- Ten cables and hoses, 3 to 6 mm thick, rise from a duct on the floor frame to an optical table on air isolators. This piece, on the table's side, guides them into a free loop, so that they pass no vibration on.
- Datum: the middle between two M5 threads, 24 mm apart and level, in a vertical face 50.8 mm wide.
- The lines rise between 53 and 78 mm to the right of the datum, and 40 to 64 mm behind the face.
- The duct's mouth lies 52 mm below the datum. When the table tilts, this piece comes down by up to 14 mm.
- Load: the lines' weight, and a hand's pull of 50 N.
- Clean room. Edges must not cut a cable.
- 12 a year.

The lines need a closed eye beside the mounting face, stiff enough to stand a pull. I mill it in one piece from 6061-T6, 25.4 mm high.

The window is 50 × 66 mm with 12 mm corner radii. It leaves about 10 mm beside the bundle on the left and 12 mm or more on the other sides, so the lines hang free. But a pulled line drags over the eye's edges, and square ones could cut it. So they have a 2 mm radius, inside and out, which runs on along the foot. The foot's end has a 0.3 mm chamfer.

A foot 12 mm thick lies against the face and takes the two M5 screws. It is the weakest section. 50 N pulling rearward, its weak direction, lifts it off the face, so it bends at the nearer screw, 55 mm from the window's middle. There the moment is 2.7 N m on (25.4 − 5.5) × 12²/6 = 478 mm³, less 18 mm³ for the rounded edges, or 5.9 MPa.

The underside lies 39 mm above the duct, and still 25 mm when the table tilts down.

The part in build123d (millimetres):

```python
"""Cable arm. The brief's datum lies at (520.4, 1890, 767); x points right, y rearward and z up."""

import math
from collections import namedtuple
from functools import cache
from build123d import *

X, Y, Z = Vector(1, 0, 0), Vector(0, 1, 0), Vector(0, 0, 1)
CUT = Mode.SUBTRACT
Thread = namedtuple("Thread", "pitch clear head sink key depth")
METRIC = {
    2.5: Thread(0.45, 2.9, 4.5, 5.5, 2, 6), 3: Thread(0.5, 3.4, 5.5, 6.35, 2.5, 8), 4: Thread(0.7, 4.5, 7, 8, 3, 10), 5: Thread(0.8, 5.5, 8.5, 9.5, 4, 12),
    6: Thread(1, 6.6, 10, 11, 5, 15), 8: Thread(1.25, 9, 13, 15, 6, 19), 10: Thread(1.5, 11, 16, 18, 8, 23),
    12: Thread(1.75, 13.5, 18, 20, 10, 26), 16: Thread(2, 17.5, 24, 26, 14, 30),
}


def at_y(y, points):
    return [Vector(a, y, b) for a, b in points]


def facing(point, way):
    return Plane(Vector(point), z_dir=way).location


def outline(*points):
    """A closed outline through (a, b) or (a, b, corner radius)."""
    nodes = []
    for k, p in enumerate(points):
        here = Vector(*p[:2])
        if len(p) < 3 or not p[2]:
            nodes.append([here])
            continue
        back, on = ((Vector(*q[:2]) - here).normalized() for q in (points[k - 1], points[(k + 1) % len(points)]))
        half = math.acos(back.dot(on)) / 2
        reach, sag = p[2] / math.tan(half), p[2] / math.sin(half) - p[2]
        nodes.append([here + back * reach, here + (back + on).normalized() * sag, here + on * reach])
    with BuildSketch() as sketch:
        with BuildLine():
            for node, after in zip(nodes, nodes[1:] + nodes[:1]):
                if len(node) == 3:
                    ThreePointArc(*node)
                if (node[-1] - after[0]).length > 1e-6:
                    Line(node[-1], after[0])
        make_face()
    return sketch.sketch


def rect(a0, a1, b0, b1, r=0):
    (a0, a1), (b0, b1) = sorted((a0, a1)), sorted((b0, b1))
    return outline((a0, b0, r), (a1, b0, r), (a1, b1, r), (a0, b1, r))


def across(axis, at):
    """The plane square to an axis; its sketch axes are y z, x z or x y."""
    return Plane.YZ.offset(at) if axis == X else Plane.XZ.offset(-at) if axis == Y else Plane.XY.offset(at)


def prism(sketch, axis, start, end, mode=Mode.ADD):
    extrude(across(axis, min(start, end)) * sketch, amount=abs(end - start), dir=axis, mode=mode)


def turned(profile, points=((0, 0, 0),), way=Z, mode=Mode.ADD):
    """Revolves a (radius, height) profile about way, at each point."""
    solid = Solid.revolve((Plane.XZ * outline(*profile)).faces()[0], 360, Axis.Z)
    add([solid.moved(facing(p, way)) for p in points], mode=mode)


def clearance(points, way, size, depth, sink=0):
    """Holes for screws, counterbored by sink."""
    hole, bore = METRIC[size].clear / 2, METRIC[size].sink / 2
    turned([(0, 0), (0, -depth), (hole, -depth), *([(hole, -sink), (bore, -sink), (bore, 0)] if sink else [(hole, 0)])], points, way, CUT)


TABLE_TOP = 745
UPRIGHT_X = 495
UPRIGHT_THICK = 50.8
UPRIGHT_Y = (1690, 1890)
UPRIGHT_MID = UPRIGHT_X + UPRIGHT_THICK / 2
CABLE_ARM_SCREWS = [(UPRIGHT_MID + x, TABLE_TOP + 22) for x in (-12, 12)]


@cache
def make_cable_arm():
    y, z = UPRIGHT_Y[1], TABLE_TOP + 22
    with BuildPart() as arm:
        prism(outline((UPRIGHT_X, y), (615, y, 4), (640, y + 60, 10), (640, y + 100, 10), (550, y + 100, 10), (550, y + 12, 6), (UPRIGHT_X, y + 12)), Z, z - 12.7, z + 12.7)
        prism(rect(562, 612, y + 22, y + 88, 12), Z, z - 12.7, z + 12.7, CUT)
        fillet([e for e in arm.edges() if abs(e.center().Z - z) > 12 and e.center().X > UPRIGHT_X + 1], 2)  # a pulled line drags over these rims
        chamfer(arm.faces().sort_by(Axis.X)[0].edges(), 0.3)  # the foot's end
        clearance(at_y(y + 12, CABLE_ARM_SCREWS), Y, 5, 12)
    return arm.part


result = make_cable_arm()
```
